The spring mechanism of a vacuum breaker is built between two 5 mm steel side plates, and at their lower left corner something must hold them parallel, with their inner faces 92 mm apart. Each plate has a 9 mm hole there for an M8 x 20 bolt, put in from outside over washers that are 3.6 mm thick together, and a moving bar crosses between the plates with its top edge 10.7 mm below the line of the holes. The breaker shakes the joint in each of 10,000 operations, inside a closed box at -25 to +40 °C, and we build 1,500 a year.

What matters is the distance between the plates and two square end faces. A round spacer with a thread in each end gives both, and needs only a lathe: bright bar, faced to 92 mm and tapped. Free-cutting steel suits the tapping, and zinc plating is enough inside the box.

The diameter is 16 mm. After the 0.5 mm chamfer, each end face still bears on a ring 3 mm wide round the plate's 9 mm hole. Downward, the bar's edge is 10.7 mm from the axis, so 2.7 mm stay free.

Each M8 thread is 14 mm deep. A 20 mm bolt loses 5 mm in the plate and 3.6 mm in its washers, so 11.4 mm engage, well over the bolt's diameter, and its tip can't strike the bottom before the joint is tight. The two drilled holes end more than 50 mm apart, and the middle stays solid.

CAD program (CadQuery, mm):

```python
"""Pillar."""

from math import copysign, radians, tan
import cadquery as cq

FRONT_Y = -32
REAR_Y = 60
PILLAR_D = 16
PLATE_BOLT = 8
PITCHES = {3: 0.5, 4: 0.7, 5: 0.8, 6: 1, 8: 1.25, 10: 1.5, 12: 1.75}
TAP_RUN_OUT = 3


def rod(d, z0, z1):
    return cq.Workplane("XY", origin=(0, 0, z0)).circle(d / 2).extrude(z1 - z0)


def tap_drill(d, pitch=None):
    return round(d - (pitch or PITCHES[d]), 1)


def drilled_hole(d, mouth, floor, point=140):
    """A blind hole along z that ends in the drill's point."""
    tip = cq.Solid.makeCone(
        d / 2,
        0,
        d / 2 / tan(radians(point / 2)),
        pnt=cq.Vector(0, 0, floor),
        dir=cq.Vector(0, 0, copysign(1, floor - mouth)),
    )
    return rod(d, mouth, floor).union(tip)


def tapped_hole(d, mouth, end):
    floor = end + copysign(TAP_RUN_OUT * PITCHES[d], end - mouth)
    return rod(d, mouth, end).union(drilled_hole(tap_drill(d), mouth, floor))


def break_ends(part, size=0.5):
    """Chamfers the outer rims at both ends of a turned piece."""
    return part.faces("<Z or >Z").edges().chamfer(size)


result = (
    break_ends(rod(PILLAR_D, FRONT_Y, REAR_Y))
    .cut(tapped_hole(PLATE_BOLT, FRONT_Y, FRONT_Y + 14))
    .cut(tapped_hole(PLATE_BOLT, REAR_Y, REAR_Y - 14))
)
```
